- A double gear that passes motion from stage to stage in two small toy gear trains. Five are used in each toy, 500,000 a year, and all must be the same piece.
- Runs free on a 2 mm steel pin or shaft. Copies sit on two parallel shafts 10 mm apart, each 2.5 mm above the last, and step down 3:1.
- Input: a copy of itself, or a 9-tooth motor pinion of module 0.5 and 20°, at 9.75 mm between centres.
- Output: a copy, or a last gear of 30 teeth at 10 mm or 40 teeth at 12.5 mm.
- The motor pinion's teeth are shifted outward by 0.3 module, those of both last gears inward by 0.3 module.
- Speed: up to 3,900 rpm.
- Load: the last 30-tooth gear passes at most 27 mN·m, which is 3.6 N at its teeth; the 40-tooth one, 2 mm wide, passes 35 mN·m, which is 3.5 N.
- Greased, in a closed case, and heard by the child: it should run quietly.

Centre distances and ratio call for 30 and 10 teeth of module 0.5. One acetal moulding holds both, so nothing can slip between them, and acetal runs on a steel pin without a bush.

Ten teeth would be deeply undercut. I shift the pinion's teeth outward by 0.3 module, which thickens their roots, and the wheel's inward by as much, so the centres stay at 10 mm.

The wheel is 2 mm wide. The pinion rises to 4.9 mm and so ends 0.1 mm below the next copy on the same shaft, 5 mm up. It meets the last 30-tooth gear over 2.4 mm. With their rounded roots, the pinion's teeth are 0.77 mm thick at the weakest section, and a load at the tip acts 1.01 mm above it, so the form factor is 0.77²/(6 × 0.5 × 1.01) = 0.196. The root stress is 3.6/(2.4 × 0.5 × 0.196) = 15 MPa; on the 40-tooth gear it is 3.5/(2 × 0.5 × 0.196) = 18 MPa. Acetal yields at about 65 MPa, but sharp root corners can double the stress there and start cracks. So the roots of both sets of teeth have a radius of 0.1 mm; the mating tips stay 0.15 mm off the root, so it fits.

The bore is 2.06 mm. More play would let the centres spread, and teeth this small have little depth to give away.

The model, in FreeCAD:

```python
"""Step gear."""

import math
import FreeCAD as App
import Part
from FreeCAD import Vector

MODULE, SHIFT, BACKLASH = 0.5, 0.3, 0.1
ROOT_ROUND = 0.1  # radius in the corners at the teeth's roots; it ends below the mating tips, which stay 0.15 off the root
PINION_TEETH = 10
WHEEL_TEETH = 30
FACE = 2
LEVEL = 2.5
SHAFT = 2
GEAR_PLAY = 0.06  # of a gear on its steel pin; with the journals' play a mesh opens 0.14 at most, and its contact ratio stays over 1.1


def polar(p, r, degrees):
    return (p[0] + r * math.cos(math.radians(degrees)), p[1] + r * math.sin(math.radians(degrees)))


def teeth(count, height):
    """An involute gear with a tooth on +X. Pinions are shifted out, wheels in."""
    shift = SHIFT if count < 17 else -SHIFT
    pitch, angle = MODULE * count / 2, math.radians(20)
    base, tip, root = pitch * math.cos(angle), pitch + MODULE * (0.95 + shift), pitch - MODULE * (1.25 - shift)
    thick = (MODULE * (math.pi / 2 + 2 * shift * math.tan(angle)) - BACKLASH / 2) / (2 * pitch)
    half = lambda r: math.degrees(thick + math.tan(angle) - angle - math.tan(a := math.acos(min(base / r, 1))) + a)
    low, edges = max(base, root + 0.1), []
    for k in range(count):
        at = lambda r, way, step=0: Vector(*polar((0, 0), r, (k + step) * 360 / count + way * half(r)), 0)
        edges += [
            Part.LineSegment(at(root, -1), at(low, -1)).toShape(),
            Part.Arc(at(low, -1), at((low + tip) / 2, -1), at(tip, -1)).toShape(),
            Part.LineSegment(at(tip, -1), at(tip, 1)).toShape(),
            Part.Arc(at(tip, 1), at((low + tip) / 2, 1), at(low, 1)).toShape(),
            Part.LineSegment(at(low, 1), at(root, 1)).toShape(),
            Part.LineSegment(at(root, 1), at(root, -1, 1)).toShape(),
        ]
    gear = Part.Face(Part.Wire(edges)).extrude(Vector(0, 0, height))
    corners = [
        e for e in gear.Edges
        if abs(e.CenterOfMass.z - height / 2) < 0.01 and math.hypot(e.CenterOfMass.x, e.CenterOfMass.y) < root + 0.01
    ]
    return gear.makeFillet(ROOT_ROUND, corners)


def make_step_gear():
    gear = teeth(WHEEL_TEETH, FACE)
    gear = gear.fuse(teeth(PINION_TEETH, 2 * LEVEL - 0.1)).removeSplitter()
    return gear.cut(Part.makeCylinder((SHAFT + GEAR_PLAY) / 2, 12, Vector(0, 0, -6)))


result = make_step_gear()
Part.show(result)
```
